This housing gathers the air from a small suction fan and carries the fan's motor. Yearly need: 50,000.

Datum is the centre of the motor's front face; x runs back, y up, z toward the inlet. The motor is 24.4 mm across, with a 6.4 mm boss 2 mm high and two M3 threads at x ±8.5. The impeller is 42.2 mm across and fills z 4.9 to 15.5. Seen from the inlet it turns clockwise at 12,000 rpm. Air must leave toward +x, above the axis. A flat cover closes the housing at z 16, with three 2.2 mm tapping screws at 27.9 mm from the point (−1, 1.5), at 135°, 225° and 340°.

The whole fan, about 0.1 kg, hangs on three upright rubber grommets with a 6 mm core and a 1.5 mm groove. They stand at y −11.5: two at x ±20, z −9, and one at x −32.5, z 11. There is room from y −27 to 28.5. From x −44 to −32, the brush module and its bearing take up the room as far as z 6.

The air needs a channel that widens toward the outlet. A true spiral would do, but a round chamber of 49 mm set off-centre by (−1, 1.5) comes close: its gap to the impeller grows from 1.6 to 5.2 mm. It runs out into a duct 15 mm high at the top, on the side toward which the blades move.

PC-ABS with 2 mm walls holds the motor by two screws through the floor, and the boss centres it. Three lugs at the rim take the cover's screws, in holes 10 mm deep.

The ears for the grommets lie flat at y −11.5, two beside the motor and one at the front. The front one is cut away below z 6.6, to clear the brush module. Instead of round holes they have 6 mm slots, open along the mould's pull. So the mould needs no slides, and the grommets push in from the edge. The ears are about 1.7 mm thick there, a little over the groove, so the rubber grips. Under a 10 g jolt the three share only 10 N.

The model, in CadQuery:

```python
"""Fan scroll."""

import math
import cadquery as cq

THIN = 2.0
DRAFT = 0.6
THIN_CORNER = THIN / 2
LARGE_CLEAR = 3.2
SMALL_BOSS = 5.0
SMALL_PILOT = 1.9
CAN_SCREWS = 17
CAN_BOSS = 6.4
FAN_Z = 41.5
FAN_DEPTH = 16
SCROLL_R, SCROLL_SHIFT, OUTLET_X, OUTLET_H = 26.5, (-1, 1.5), 36, 15
FAN_EARS = [(-20, -9), (20, -9), (-32.5, 11)]
FAN_EAR_Z = 30
FAN_EAR_T = 1.9


def polar(radius, angle):
    return radius * math.cos(math.radians(angle)), radius * math.sin(math.radians(angle))


SCROLL_SCREWS = [
    (SCROLL_SHIFT[0] + x, SCROLL_SHIFT[1] + y)
    for x, y in (polar(SCROLL_R + 1.4, a) for a in (135, 225, 340))
]


def block(x0, x1, y0, y1, start, end):
    """A rectangle extruded from one height to another; it narrows by the draft on the way."""
    plane = cq.Plane(((x0 + x1) / 2, (y0 + y1) / 2, start), (1, 0, 0), (0, 0, end - start))
    return cq.Workplane(plane).rect(x1 - x0, y1 - y0).extrude(abs(end - start), taper=DRAFT)


def discs(points, diameter, start, end):
    """Round posts from one height to another; they narrow by the draft on the way."""
    height = abs(end - start)
    lean = height * math.tan(math.radians(DRAFT))
    cone = cq.Solid.makeCone(
        diameter / 2, diameter / 2 - lean, height, cq.Vector(0, 0, start), cq.Vector(0, 0, end - start)
    )
    return cq.Workplane("XY").pushPoints(points).eachpoint(lambda loc: cone.moved(loc), True)


def ear_slot(x, z):
    """A slot that widens from the screw's seat to the open end of the ear."""
    way = math.copysign(1, z)
    seat, mouth, length = 3, 3.15, 9
    sine = (mouth - seat) / length
    cosine = math.sqrt(1 - sine**2)
    z0, z1 = z - way * seat * sine, z + way * (length - mouth * sine)
    return (
        cq.Workplane("XZ", origin=(0, level + 2, 0))
        .moveTo(x - seat * cosine, z0)
        .threePointArc((x, z - way * seat), (x + seat * cosine, z0))
        .lineTo(x + mouth * cosine, z1)
        .lineTo(x - mouth * cosine, z1)
        .close()
        .extrude(4)
    )


def scroll_plan(grow, start, end):
    """The volute, off the impeller's centre, and its outlet."""
    top = SCROLL_SHIFT[1] + SCROLL_R
    volute = discs([SCROLL_SHIFT], 2 * (SCROLL_R + grow), start, end)
    outlet = block(
        SCROLL_SHIFT[0] + 4,
        OUTLET_X + (3 if grow < 0 else 0),
        top - OUTLET_H - 4.5 - grow,
        top - 0.5 + grow,
        start,
        end,
    )
    return volute, outlet


level, half, (ear_x, ear_z) = FAN_EAR_Z - FAN_Z, FAN_EAR_T / 2, FAN_EARS[2]
front_ear = block(ear_x - 5.6, -20, level - half, level + half, 0, FAN_DEPTH).cut(
    cq.Workplane("XZ")
    .polyline([(-27, -1), (-29, ear_z - 4.4), (-45, ear_z - 4.4), (-45, -1)])
    .close()
    .extrude(20)
)

volute, outlet = scroll_plan(0.15, 0, FAN_DEPTH)
scroll = volute.union(outlet).union(discs(SCROLL_SCREWS, SMALL_BOSS + 1.5, 0, FAN_DEPTH))
for x, _ in FAN_EARS[:2]:
    scroll = scroll.union(block(x - 5.5, x + 5.5, level - half, level + half, 0, -15))
    scroll = scroll.union(block(x - 5.5, x + 5.5, level - half, level + 6, 0, THIN))
scroll = scroll.union(front_ear)

for hollow in scroll_plan(-THIN, FAN_DEPTH, THIN):
    scroll = scroll.cut(hollow.faces("<Z").edges().fillet(THIN_CORNER))
for x, z in FAN_EARS:
    scroll = scroll.cut(ear_slot(x, z))
scroll = scroll.cut(cq.Workplane("XY").circle((CAN_BOSS + 0.1) / 2).extrude(THIN))
scroll = scroll.cut(
    cq.Workplane("XY")
    .pushPoints([(e * CAN_SCREWS / 2, 0) for e in (-1, 1)])
    .circle(LARGE_CLEAR / 2)
    .extrude(THIN)
)
# Cored holes for tapping screws.
scroll = scroll.cut(discs(SCROLL_SCREWS, SMALL_PILOT, FAN_DEPTH, FAN_DEPTH - 10))

result = scroll
```
